This part closes the rear of a servo motor and carries its holding brake, rear bearing and encoder. 10,000 a year. Datum: the joint with the front housing, z = 0, rearwards positive.
- Front housing: bore 122, 5.5 deep; M5 threads at (59, -36) and every 90°; 4 mm dowel at (59, 36), standing out 4.
- Mounting bolts: four M8 with 16 mm washers in the front housing's flange, at 45° and every 90° on a 145 circle, heads to the rear. They are reached from the rear, past this part.
- Brake: 112 outside, 55 bore through its 30 mm yoke, 45.8 long without screw heads. It may start 1 mm ahead of z = 0. M4 threads in its rear face at 30°, 150° and 270° on a 64.5 circle.
- Bearing 47 x 14 at z = 32, free to slide, with a 2.5 mm wave spring behind it.
- Encoder feet at z = 51: M3 screws at (±30, 0).
- Cover, also at z = 51: bore 112.4, O-ring 112 x 2 in a recess at its mouth, 117.4 across and 1.5 deep, M4 screws at (59, 36) and every 90°.
- Loads: 20 N m from the brake; 200 N radial and 260 N axial at the bearing.
- IP67. Within 130 mm square; the top may reach 70 above the axis.

Brake and bearing overlap in length, so one boss serves both: 54.92 mm outside for the brake's bore, 47.015 mm inside for the sliding bearing. A groove in the seat takes an O-ring that keeps the outer ring from creeping.

The brake ends at 45 mm and the encoder stands at 51, which leaves a 6 mm wall. The brake's screws pass through it from behind, under the cover.

The corner lobes that carry the bolts are thick, so the part is gravity die-cast in A356. Four slides form the outside, which needs no draft along the axis. In every second lobe a pocket leaves a 10 mm lug under the M5 head, so a short bolt does; the other lobes take the cover's threads.

A 5 mm spigot, 121.96 mm across, centres the joint and carries an O-ring. A 112 mm pilot does the same for the cover. Spigot and bearing seat are turned in one chucking, so they run true. A low pad lies on top.

The part in CadQuery (millimetres):

```python
"""Rear housing, built from its joint with the front housing at z = 0.

A name that ends in _Z is a station from the motor's flange face, 104 ahead of that joint.
"""

import cadquery as cq
from math import cos, radians, sin, tan

HOUSING_STOCK = 1.1  # both housings are gravity die castings, for their thick lobes
SLIDE_DRAFT, BORE_DRAFT, POCKET_DRAFT = 2, 1.5, 3  # four slides form the outside of each housing, so it has one section along its length
SIDE, WAIST_D = 130, 128  # in the notches the round wall stands 8.5 from the axis of each mounting bolt
LOBE, LOBE_R, NOTCH_R = 42, 4, 5  # each flat side ends in two lobes, 42 from its middle
LOBE_HOLE = (59, 36)
SEAM_EDGE, COVER_SEAM_EDGE = 0.4, 1  # chamfers at the two seams
PITCH = {2.5: 0.45, 3: 0.5, 4: 0.7, 5: 0.8}
CLEARANCE = {2.5: 2.9, 3: 3.4, 4: 4.5, 5: 5.5}
SEAM_Z = 104
SPIGOT_D = 122
SPIGOT_L = 5
DOWEL_HOLE = 4.1
DOWEL_HOLE_L = 5
BOLT_M = 5
REAR_L, LUG_T, LUG_POCKET_R = 51, 10, 5
BOLT_SEAT_D = 9.6
PAD_L, PAD_H, PAD_R, PAD_Z = 25.5, 1.5, 2, 121.5
PAD_W, PAD_SHIFT = 60, 3  # its far end stops short of a bolt pocket
REAR_Z = SEAM_Z + REAR_L
REAR_BORE, REAR_WALL, REAR_BOSS_D, REAR_BOSS_L, REAR_HOLE = 116, 6, 55, 14, 38
BRAKE_SEAT_D, SPRING_SHOULDER = 113, 2.5
COVER_PILOT_D, COVER_PILOT_WALL, COVER_PILOT_H = 112, 2.5, 3.5
GROOVE_D = 119.6
GROOVE_W = 2
GROOVE_FROM = 1.5
SLIP = 0.04  # clearance of the pilots, off the male part
COVER_M = 4
COVER_TAP = 11.5
REAR_BEARING = (20, 47, 14, 28.6)  # 6204-2Z
REAR_SEAT_PLAY = 0.015
CREEP_GROOVE_D = 49.4  # an O-ring centres the rear bearing in its warm seat, and keeps it from creeping
WAVE_H = 2.5
WAVE_Z = REAR_Z - SPRING_SHOULDER - WAVE_H
REAR_BEARING_Z = WAVE_Z - REAR_BEARING[2]
CREEP_RING_Z = REAR_BEARING_Z + REAR_BEARING[2] / 2
BRAKE_M = 4
BRAKE_SCREWS = 30
SPRING_PCD = 64.5
EDGE = 0.5
TETHER_PCD = 60
TETHER_M = 3


def slope(length, degrees):
    return length * tan(radians(degrees))


def polar(r, degrees, side=0):
    """A point r out along a ray, and `side` to the left of it."""
    a = radians(degrees)
    return r * cos(a) - side * sin(a), r * sin(a) + side * cos(a)


def outline(*corners):
    """A sketch from corners (x, y), or (x, y, radius) where they are rounded."""
    sketch = cq.Sketch().polygon([c[:2] for c in (*corners, corners[0])])
    for x, y, radius in (c for c in corners if len(c) == 3):
        sketch = sketch.reset().vertices(cq.selectors.NearestToPointSelector((x, y, 0))).fillet(radius)
    return sketch.reset()


def turned(*corners):
    """Half a lengthwise section, from corners (r, z), revolved about z."""
    return cq.Workplane("XZ").placeSketch(outline(*corners)).revolve(360, (0, 0, 0), (0, 1, 0))


def annulus(outside, bore, z=0):
    return cq.Workplane("XY", origin=(0, 0, z)).circle(outside / 2).circle(bore / 2)


def drill_depth(m, thread):
    return thread + 1.6 * PITCH[m]


def pinwheel(hand):
    """One hole in every second lobe: hand -1 for the housing bolts, +1 for the cover screws."""
    return [polar(LOBE_HOLE[0], 90 * k, hand * LOBE_HOLE[1]) for k in range(4)]


def quarter_turns(part):
    return [part.rotate((0, 0, 0), (0, 0, 1), 90 * k) for k in range(4)]


def reach(edge):
    c = edge.Center()
    return max(abs(c.x), abs(c.y))


def body(z, length):
    """The body: a round wall with four flat sides, whose flanks have draft."""
    root = LOBE + slope(SIDE / 4, SLIDE_DRAFT)
    plane = cq.Workplane("XY", origin=(0, 0, z))
    wall = plane.circle(WAIST_D / 2).extrude(length)
    side = (
        cq.Workplane("XY", origin=(0, 0, z))
        .polyline([(SIDE / 4, -root), (SIDE / 2, -LOBE), (SIDE / 2, LOBE), (SIDE / 4, root)])
        .close()
        .extrude(length)
    )
    for flat in quarter_turns(side):
        wall = wall.union(flat)
    notch = SIDE / 2 - 2 * LOBE_R
    wall = wall.edges("|Z").filter(lambda e: reach(e) > notch).fillet(LOBE_R)
    return wall.edges("|Z").filter(lambda e: reach(e) < notch).fillet(NOTCH_R)


def top_plane(y, z=0, x=0):
    """A plane on top of the motor. Its own z points up, its y to the rear."""
    return cq.Plane(origin=(x, y, z), xDir=(-1, 0, 0), normal=(0, 1, 0))


def dowel():
    return pinwheel(1)[0]


def bolt_pocket():
    """The room for a housing bolt's head. A slide forms it, so its end and its floor have draft toward +x."""
    (x, y), r = LOBE_HOLE, LUG_POCKET_R
    floor = outline((-r, -3 * r), (2 * r, -3 * r), (2 * r, r + slope(3 * r, SLIDE_DRAFT)), (-r, r, r)).faces().val()
    floor = floor.moved(cq.Location((x, -y, LUG_T + EDGE), (0, 1, 0), SLIDE_DRAFT))
    return cq.Workplane(obj=cq.Solid.extrudeLinear(floor, cq.Vector(0, 0, REAR_L)))


def rear_casting():
    stock = HOUSING_STOCK
    end, wall = REAR_L + stock, REAR_L - REAR_WALL - stock
    tip, boss_tip = -SPIGOT_L - stock, REAR_L - REAR_WALL - REAR_BOSS_L
    boss, bore, pilot = REAR_BOSS_D / 2 + stock, REAR_BEARING[1] / 2 - stock, COVER_PILOT_D / 2
    shoulder = REAR_L - SPRING_SHOULDER - stock
    casting = body(-stock, end + stock)
    casting = casting.faces("<Z").edges().chamfer(SEAM_EDGE + stock)
    casting = casting.faces(">Z").edges().chamfer(COVER_SEAM_EDGE + stock)
    for pocket in quarter_turns(bolt_pocket()):
        casting = casting.cut(pocket)
    # Raised pad
    pad = (
        cq.Workplane(top_plane(SIDE / 2, PAD_Z - SEAM_Z, -PAD_SHIFT))
        .placeSketch(cq.Sketch().rect(PAD_W, PAD_L).vertices().fillet(PAD_R).reset())
        .extrude(PAD_H, taper=10)
        .faces(">Y")
        .edges()
        .fillet(0.8)
    )
    casting = casting.union(pad)
    # Spigot, and pilot for the cover
    casting = casting.union(
        turned((0, 0), (0, tip), (SPIGOT_D / 2 + stock - slope(-tip, POCKET_DRAFT), tip), (SPIGOT_D / 2 + stock, 0))
    )
    casting = casting.union(
        turned((pilot - COVER_PILOT_WALL - 2 * stock, REAR_L), (pilot + 2 * stock, REAR_L), (pilot + stock, end + COVER_PILOT_H),
               (pilot - COVER_PILOT_WALL - stock, end + COVER_PILOT_H))
    )
    # Room for the brake, and bearing boss; the sprue fills the shaft hole
    return casting.cut(
        turned((0, tip), (REAR_BORE / 2, tip), (REAR_BORE / 2 - slope(wall - tip, BORE_DRAFT), wall, 1.5), (boss + slope(REAR_BOSS_L, 2.5), wall, 1.5),
               (boss, boss_tip), (bore, boss_tip), (bore - slope(shoulder - boss_tip, 2.3), shoulder, 1.5), (0, shoulder))
    )


def spigot():
    """Corners (r, z) of the turned spigot, from its tip."""
    r = (SPIGOT_D - SLIP) / 2
    return [(r - EDGE, -SPIGOT_L), (r, EDGE - SPIGOT_L), (r, 0)]


def cover_pilot():
    r = COVER_PILOT_D / 2
    return [(r - EDGE, REAR_L + COVER_PILOT_H), (r, REAR_L + COVER_PILOT_H - EDGE), (r, REAR_L)]


def rear_bearing_bore():
    r, mouth, shoulder = (REAR_BEARING[1] + REAR_SEAT_PLAY) / 2, REAR_L - REAR_WALL - REAR_BOSS_L, REAR_L - SPRING_SHOULDER
    return [(r + EDGE, mouth), (r, mouth + EDGE), (r, shoulder), (REAR_HOLE / 2, shoulder), (REAR_HOLE / 2, REAR_L)]


housing = rear_casting()
# Turned: spigot with its O-ring groove, both joint faces, bearing seat with its O-ring groove
housing = housing.cut(turned((0, -SPIGOT_L), *spigot(), (SIDE, 0), (SIDE, -2 * SPIGOT_L), (0, -2 * SPIGOT_L)))
housing = housing.cut(annulus(SIDE, GROOVE_D, GROOVE_FROM - SPIGOT_L).extrude(GROOVE_W))
pilot_top = REAR_L + COVER_PILOT_H
housing = housing.cut(
    turned((0, pilot_top), *cover_pilot(), (SIDE, REAR_L), (SIDE, pilot_top + COVER_PILOT_H), (0, pilot_top + COVER_PILOT_H))
)
housing = housing.cut(
    cq.Workplane("XY", origin=(0, 0, REAR_L)).circle(COVER_PILOT_D / 2 - COVER_PILOT_WALL).extrude(COVER_PILOT_H)
)
bore = rear_bearing_bore()
housing = housing.cut(turned((0, bore[0][1]), *bore, (0, bore[-1][1])))
housing = housing.cut(
    cq.Workplane("XY", origin=(0, 0, CREEP_RING_Z - SEAM_Z - GROOVE_W / 2)).circle(CREEP_GROOVE_D / 2).extrude(GROOVE_W)
)
# Milled: seat and pilot for the brake
housing = housing.cut(annulus(BRAKE_SEAT_D, REAR_BOSS_D - 2 * SLIP, REAR_L - REAR_WALL).extrude(-REAR_BOSS_L))
# Holes for the housing bolts, the dowel, the brake, the encoder and the cover
rear_face = cq.Workplane("XY", origin=(0, 0, REAR_L))
housing = (
    housing.copyWorkplane(rear_face)
    .pushPoints(pinwheel(-1))
    .cboreHole(CLEARANCE[BOLT_M], BOLT_SEAT_D, REAR_L - LUG_T, REAR_L)
)
housing = housing.cut(cq.Workplane("XY").pushPoints([dowel()]).circle(DOWEL_HOLE / 2).extrude(DOWEL_HOLE_L))
housing = (
    housing.copyWorkplane(rear_face)
    .polarArray(SPRING_PCD / 2, BRAKE_SCREWS, 360, 3)
    .hole(CLEARANCE[BRAKE_M], REAR_WALL)
)
housing = housing.copyWorkplane(rear_face).polarArray(TETHER_PCD / 2, 0, 360, 2).hole(TETHER_M, REAR_WALL)
housing = (
    housing.copyWorkplane(rear_face)
    .pushPoints(pinwheel(1))
    .cboreHole(COVER_M - PITCH[COVER_M], COVER_M, COVER_TAP, drill_depth(COVER_M, COVER_TAP))
)

result = housing
```
